- The face on which a welding robot carries its tools.
- Datum: twist axis, at the reducer's output face.
- Reducer: 30 mm output to centre on, six M3 threads on a 17 circle, 6.5 deep.
- Tool side: ISO 9409-1-40-4-M6, 12 mm in front of the datum: four M6 on a 40 circle, 6 mm dowel hole on the same circle, 25 mm recess. Tools have a spigot 3 long, and their screws reach 7 into the threads.
- From 4 in front of the datum back, it turns inside a 65 mm recess in the wrist.
- Load 6 kg at up to 3 g; tools are changed often.
- The robot's zero position must be readable here, against a drilled mark on the wrist's rim. At zero the dowel hole stands a quarter turn anticlockwise from that mark, seen from the tool.
- 120 a year.

Tool screws go in and out for years with only 7 mm of grip, so the threads should be steel: C45, blackened. The part is round, so it is turned, then drilled and tapped.

It is 63 across, which leaves 1 mm all round in the wrist's recess. It is 14 thick: 2 mm lap over the reducer's output to centre it, and 12 stand in front.

The tool recess is 7 deep and does double duty. Six M3 heads on a 17 circle span 22.5, so they fit in the 25 mm bore. They stand 3 high, which leaves 1 mm behind a tool's 3 mm spigot. Under them is a 5 mm web, so M3 x 10 screws reach 5 into the reducer.

The M6 threads are 8.5 deep and stay blind, and the dowel hole is reamed through. A small drilled mark on the rim shows zero.

CAD program (CadQuery, mm):

```python
"""Tool flange. z = 0 is the wrist centre, 96 behind the reducer's output face; the tool side looks toward +z."""

import math
import cadquery as cq

PITCH = {6: 1}
TAP_DRILL = {6: 5}
CLEAR = {3: 3.4}
LEAD = 0.5  # lead-in chamfer on seats and spigots
DRILL_POINT = 140


def ring(d, count, first=0):
    """Points on a bolt circle."""
    return [(d / 2 * math.cos(a), d / 2 * math.sin(a)) for k in range(count) for a in [math.radians(first + 360 * k / count)]]


def spun(points):
    """A body of revolution about Z from (radius, z) corners."""
    return cq.Workplane("XZ").polyline(points).close().revolve(360, (0, 0, 0), (0, 1, 0))


def tapped(m, depth):
    r, core = m / 2, TAP_DRILL[m] / 2
    floor = -(depth + 2 * PITCH[m])
    tip = floor - core / math.tan(math.radians(DRILL_POINT / 2))
    return spun([(0, 0), (r, 0), (r, -depth), (core, -depth), (core, floor), (0, tip)])


FLANGE_X = 108  # wrist centre to the tool flange
FLANGE_OD = 63
OUTPUT, OUT_PCD, OUT_SCREW, OUT_COUNT = 30, 17, 3, 6
J6_FLANGE_X = 80
J6_OUTPUT_X = J6_FLANGE_X + 16
START = J6_OUTPUT_X - 2
BORE = 6
TOOL_RECESS, TOOL_RECESS_DEEP, TOOL_BOLTS, TOOL_DOWEL = 25, 7, ring(40, 4, 45), (0, 20)  # ISO 9409-1-40-4-M6
RECESS_X = FLANGE_X - TOOL_RECESS_DEEP

outside = [
    (FLANGE_OD / 2 - LEAD, START),
    (FLANGE_OD / 2, START + LEAD),
    (FLANGE_OD / 2, FLANGE_X - LEAD),
    (FLANGE_OD / 2 - LEAD, FLANGE_X),
]
inside = [
    (OUTPUT / 2 + LEAD, START),
    (OUTPUT / 2, START + LEAD),
    (OUTPUT / 2, J6_OUTPUT_X),
    (BORE / 2 + LEAD, J6_OUTPUT_X),
    (BORE / 2, J6_OUTPUT_X + LEAD),
    (BORE / 2, RECESS_X - LEAD),
    (BORE / 2 + LEAD, RECESS_X),
    (TOOL_RECESS / 2, RECESS_X),
    (TOOL_RECESS / 2, FLANGE_X - LEAD),
    (TOOL_RECESS / 2 + LEAD, FLANGE_X),
]
piece = spun(outside + inside[::-1])

# Screws into the reducer's output
piece = (
    piece.copyWorkplane(cq.Workplane("XY", origin=(0, 0, RECESS_X)))
    .pushPoints(ring(OUT_PCD, OUT_COUNT, 180 / OUT_COUNT))
    .hole(CLEAR[OUT_SCREW], RECESS_X - J6_OUTPUT_X)
)

# Tool bolts and dowel
tap = tapped(6, 8.5)
for x, y in TOOL_BOLTS:
    piece = piece.cut(tap.translate((x, y, FLANGE_X)))
piece = (
    piece.copyWorkplane(cq.Workplane("XY", origin=(0, 0, FLANGE_X)))
    .pushPoints([TOOL_DOWEL])
    .cskHole(6, 6 + 2 * 0.3, 90)
)

# The marks of two wrist links stand in line when their axis is at zero.
zero_mark = cq.Workplane("YZ", origin=(FLANGE_OD / 2, 0, FLANGE_X - 4)).circle(3 / 2).extrude(-1.2)
result = piece.cut(zero_mark)
```
